Behind the wing, the top of a drone's body is cut away for an equipment hatch from x 686 to x 935. Your part replaces the missing roof in bending and gives the hatch a seat. x runs aft from the nose tip, z up from the ground.

Your top is level with the shells' edge at z 286. The shells' inside half width there is about 67 at x 658, 63 at x 700, 49 at x 820 and 31 at x 944, and it narrows upward. You butt on a frame at x 658 and cross another at x 830 to 833, whose top is cut to suit you.

A duct of leads, 62 wide, arrives under your front end and needs open room as far as x 680. A board of 116 x 80 mm, centred at x 756, must lift out. The hatch has M3 screws at x 693 and x 926. In a 3 g landing the rear legs push up with 147 N at x 1026. Yearly need: 120.

I treat it as the top flange of a beam whose web and lower flange are the body shells. At x 702 the landing load gives 147 N x 324 mm = 48 N m. With 112 mm of depth that is about 425 N along the sill.

Birch plywood, 3 mm thick and laser-cut, carries this in the two 9 mm strips beside the windows: 54 mm², so about 8 MPa. The front window is 122 long and just wide enough for the board, which moves a few millimetres aft before it lifts out. The second, from x 839 to x 917, opens the space behind the frame, and 15 mm of plywood is left between them over that frame.

A notch 64 wide lets the leads out of the duct. Two 4.2 mm holes take tee nuts for the hatch screws. The shells lean inward, so after cutting a ball mill bevels the long edges above a 1 mm land; they then bond closely over the upper 2 mm, and glue fills the wedge beside the land. Varnish keeps damp out.

The model, in build123d:

```python
"""Avionics sill. Carries the tail's bending past the hatch. x runs aft from the nose tip; z = 0 is the underside, 283 above the ground."""

import math
from bisect import bisect
from build123d import *

PORT, STARBOARD = SIDES = (-1, 1)
BOND = 0.17  # glue line on a formed skin
PLY = 3
HULL = [(0, 224, 228, 2, 2), (4, 219, 233, 7, 2), (15, 210, 244, 17, 2.1), (25, 202, 252, 25, 2.2), (47, 191, 265, 38, 2.3),
        (78, 183, 279, 49, 2.4), (121, 177, 291, 60, 2.5), (179, 172, 304, 70, 2.5), (269, 168, 320, 78, 2.5),
        (361, 167, 330, 80, 2.5), (480, 167, 336, 80, 2.5), (561, 168, 331, 79, 2.5), (700, 172, 316, 73, 2.5),
        (820, 176, 304, 64, 2.5), (961, 182, 293, 52, 2.4), (1064, 186, 283, 43, 2.3), (1175, 191, 266, 34, 2.1),
        (1280, 198, 248, 25, 2), (1300, 199, 244, 23, 2)]
HULL_WALL = 1.0
TAIL_WALL = 1.12
TAIL_WALL_X = 925, 955
TAIL_X = 1280
HATCH_Z = 286
FAIRING_END = 686
BAY_FRAME_X = 655
DUCT_Y = 31
SILL_Z, SILL_END, SILL_W, SILL_WINDOWS, AVIONICS_SCREW_X = HATCH_Z - PLY, 944, 9, ((702, 824), (839, 917)), (693, 926)
TEE_NUT_D = 4.2


def between(rows, x):
    """The row at x, on smooth curves through the given rows."""
    k = min(max(bisect([row[0] for row in rows], x) - 1, 0), len(rows) - 2)

    def rate(i):
        return [(b - a) / (rows[i + 1][0] - rows[i][0]) for a, b in zip(rows[i], rows[i + 1])]

    def slope(i):
        return [2 * p * q / (p + q) if p * q > 0 else 0 for p, q in zip(rate(max(i - 1, 0)), rate(min(i, len(rows) - 2)))]

    h = rows[k + 1][0] - rows[k][0]
    t = (x - rows[k][0]) / h
    return [(1 + 2 * t) * (1 - t) ** 2 * a + t * (1 - t) ** 2 * h * p + t * t * (3 - 2 * t) * b + t * t * (t - 1) * h * q
            for a, b, p, q in zip(rows[k], rows[k + 1], slope(k), slope(k + 1))][1:]


def steps(first, last, count):
    return [first + (last - first) * k / count for k in range(count + 1)]


def station(rows, x, inset=0):
    """Bottom, top, half width and fullness of a body at x, a wall's thickness inside its surface."""
    low, high, half, full = between(rows, x)
    lean = [math.hypot(1, b - a) for a, b in zip(between(rows, x - 0.5), between(rows, x + 0.5))]
    return low + inset * lean[0], high - inset * lean[1], half - inset * lean[2], full


def hull_wall(x):
    return between([(0, HULL_WALL), (TAIL_WALL_X[0], HULL_WALL), (TAIL_WALL_X[1], TAIL_WALL), (2 * TAIL_X, TAIL_WALL)], x)[0]


def hull_half_width(x, z, inset=0):
    low, high, half, full = station(HULL, x, inset)
    return half * max(1 - abs((2 * z - low - high) / (high - low)) ** full, 0) ** (1 / full)


def panel(x, y, r=0):
    """A rectangle between limits, with round corners."""
    (x0, x1), (y0, y1) = sorted(x), sorted(y)
    face = Face.make_rect(x1 - x0, y1 - y0, Plane(((x0 + x1) / 2, (y0 + y1) / 2, 0)))
    return face.fillet_2d(r, face.vertices()) if r else face


def about(middle, size):
    return middle - size / 2, middle + size / 2


def floor_outline(x0, x1, z, thick, margin=0, inside=True):
    """What fits inside the skins at a height, or within their outside, as (x, y)."""
    edge = [(x, min(hull_half_width(x, level, hull_wall(x) + BOND if inside else 0) for level in (z, z + thick)) - margin) for x in steps(x0, x1, 8)]
    flanks = [Edge.make_spline([(x, side * y) for x, y in edge]) for side in SIDES]
    return Face(Wire([*flanks, *(Edge.make_line(flanks[0] @ t, flanks[1] @ t) for t in (0, 1))]))


SILL_LAND = 1


def sill_blank():
    """Above a narrow land its edges are bevelled to the shells."""
    def level(z):
        return (Pos(0, 0, z) * floor_outline(BAY_FRAME_X + PLY, SILL_END, SILL_Z + z, 0)).outer_wire()

    return Solid.make_loft([Pos(0, 0, -SILL_LAND) * level(SILL_LAND), level(SILL_LAND), level(PLY)], ruled=True)


with BuildPart() as part:
    add(sill_blank())
    with BuildSketch():
        windows = [floor_outline(*x, SILL_Z, PLY, SILL_W) for x in SILL_WINDOWS]
        add([window.fillet_2d(5, window.vertices()) for window in windows])
        add(panel((BAY_FRAME_X - 10, FAIRING_END - 4), about(0, 2 * DUCT_Y + 2), 4))  # the leads leave the duct here
        with Locations(*[(x, 0) for x in AVIONICS_SCREW_X]):
            Circle(TEE_NUT_D / 2)
    extrude(amount=PLY, mode=Mode.SUBTRACT)

result = part.part
```
